This is the white part of a toy fish's left side fin, which flaps beside the body. With x rearward from the fin's screw, y up and z outward, it is carried by a rectangular stub, 5.4 wide and 4.6 high, that ends at z 0 and takes a 2.3 mm tapping screw. A separate orange cover with a flat back lies on the front of the fin, from x −5.4 to 30 and y −19.5 to 21.6, and ends flush with the fin's front edge; its locating peg, 2.2 mm thick and 1.4 long, stands at (19, 1). The screw goes through both. The body's skin is 5.3 mm behind z 0, with a window 9.4 mm high round the stub. At mid stroke the drive can put 110 mN m on the fin before its clutch slips. To suit the box, stay within 46 mm behind the screw. We need 200,000 a year.

110 mN m at a tip 40 mm away is under 3 N, so the shape can follow looks and moulding. The blade is white ABS, 46 by 44 mm, with a rounded edge and shallow rays. It reaches 41 mm behind the screw and is up to 3.3 mm thick.

A recess leaves 1.4 mm under the cover. It has 0.15 mm of play along the cover's rear edge and runs out through the front edge, where the cover comes flush. A 2.45 mm hole takes the peg, so that the cover can't turn about the screw.

On the back a sleeve 4.4 mm deep slips over the stub with 0.15 mm all round at its mouth, narrowing to 0.1 mm at the stub's end. It keeps the fin from turning about the screw. With that play it doesn't take the flapping torque while the screw is tight. The screw does: 110 mN m over the stub's half width of 2.7 mm is 41 N, which a 2.3 mm thread in plastic holds several times over. Its walls are 1.2 mm thick. At 7.3 mm high it can enter the body's window as the fin swings out. Sleeve and recess face opposite ways, so the mould simply opens.

The part in CadQuery (millimetres):

```python
"""Left fin blade."""

import math
import cadquery as cq

DRAFT = 1.0
CLEAR_D = 2.6
TONGUE = 1.4  # of the white blades, where the orange parts cover them
FIN_STUB = (5.4, 4.6)
FIN_LEAD = [(12, -17.5), (2.5, -11.5), (-3.6, -5.2), (-5.4, 1), (-3.2, 7.7), (5, 15.5), (14.8, 20.8)]
FIN_BLADE = FIN_LEAD + [(24, 23), (29.5, 20.4), (32.3, 16.2), (36.3, 13.2), (37.9, 8), (41, 1.7), (40, -3.6), (37.5, -7.9),
                        (36.6, -12.4), (31.3, -15.5), (27.7, -19.6), (20.9, -20.4)]
FIN_COVER = FIN_LEAD + [(20.4, 21.6), (24.3, 16.7), (25.7, 8.8), (29.2, 3.7), (30.1, -0.6), (27.1, -5.2), (25.7, -10.8), (24.7, -16.5), (20.5, -19.4)]
FIN_PEG = (19, 1)


def step(at, length, angle):
    return at[0] + length * math.cos(math.radians(angle)), at[1] + length * math.sin(math.radians(angle))


def bearing(a, b):
    return math.degrees(math.atan2(b[1] - a[1], b[0] - a[0]))


def pilot(at, depth, d):
    """A cored hole, going down, with a lead-in at its mouth."""
    profile = [(0, 0.2), (d / 2 + 0.4, 0.2), (d / 2, -0.3), (d / 2, -depth), (0, -depth)]
    return cq.Workplane("XZ", origin=at).polyline(profile).close().revolve(360, (0, 0, 0), (0, 1, 0))


def ease(t):
    t = min(max(t, 0), 1)
    return t * t * (3 - 2 * t)


def ring_loft(rings):
    wires = []
    for ring in rings:
        points = [cq.Vector(*p) for p in ring]
        edge = cq.Edge.makeSpline(points, periodic=True, parameters=list(range(len(points) + 1)))
        wires.append(cq.Wire.assembleEdges([edge]))
    return cq.Solid.makeLoft(wires)


def pillow(edge, centre, height, border, count=72):
    """A fin's cushion on z = 0: height(u, v) high inside the edge, rounded off over the border."""
    rim = cq.Edge.makeSpline([cq.Vector(*p) for p in edge], periodic=True)
    middle, spokes = cq.Vector(*centre), []
    for k in range(count):
        reach, along = rim.positionAt(k / count) - middle, rim.tangentAt(k / count)
        square = max(abs(reach.normalized().cross(along).z), 0.5)
        spokes.append((reach.normalized(), reach.Length, min(border / square, 0.45 * reach.Length)))
    rings = []
    levels = [(1, math.cos(k * math.pi / 18) * (1 - k / 150), math.sin(k * math.pi / 18)) for k in range(10)] + [(1 - k / 12.4, 0, 1) for k in range(1, 13)]
    for inner, outer, rise in levels:
        places = [middle + way * ((reach - edge_w) * inner + edge_w * outer) for way, reach, edge_w in spokes]
        rings.append([(p.x, p.y, rise * height(p.x, p.y)) for p in places])
    cu, cv = centre
    du, dv = height(cu + 0.5, cv) - height(cu - 0.5, cv), height(cu, cv + 0.5) - height(cu, cv - 0.5)
    rings[-1] = [(u, v, height(cu, cv) + du * (u - cu) + dv * (v - cv)) for u, v, _ in rings[-1]]
    return ring_loft(rings)


def flutes(u, v, origin, pitch, start, full):
    """0 on the crests of a fan's rays and 1 in the furrows, which fade toward the fan's origin."""
    angle = math.degrees(math.atan2(v - origin[1], u - origin[0]))
    return ease((math.dist((u, v), origin) - start) / (full - start)) * math.sin(math.pi * angle / pitch) ** 2


def make_left_fin_blade():
    """The white fin with its sleeve; the cover lies in its recess."""
    wide, high = FIN_STUB
    recess = [step(p, 0.15 if k >= len(FIN_LEAD) else 1.5, bearing((9, 1), p)) for k, p in enumerate(FIN_COVER)]
    cushion = pillow(FIN_BLADE, (14, 1), lambda u, v: 3.3 - 0.8 * flutes(u, v, (-9, 1), 17, 14, 32), 1.8, count=110)
    cover_room = (
        cq.Workplane("XY", origin=(0, 0, TONGUE))
        .spline(recess, periodic=True, makeWire=True)
        .extrude(6 - TONGUE)
    )
    sleeve = cq.Workplane("XY", origin=(0, 0, 0.2)).rect(wide + 2.7, high + 2.7).extrude(-4.6, taper=DRAFT)
    socket = cq.Workplane("XY", origin=(0, 0, -4.5)).rect(wide + 0.3, high + 0.3).extrude(4.5, taper=0.6)
    screw_hole = cq.Workplane("XY", origin=(0, 0, -1)).circle(CLEAR_D / 2).extrude(4)
    return (
        cq.Workplane(obj=cushion)
        .cut(cover_room)
        .union(sleeve)
        .cut(socket)
        .cut(screw_hole)
        .cut(pilot((*FIN_PEG, TONGUE), 2, 2.45))
    )


result = make_left_fin_blade()
```
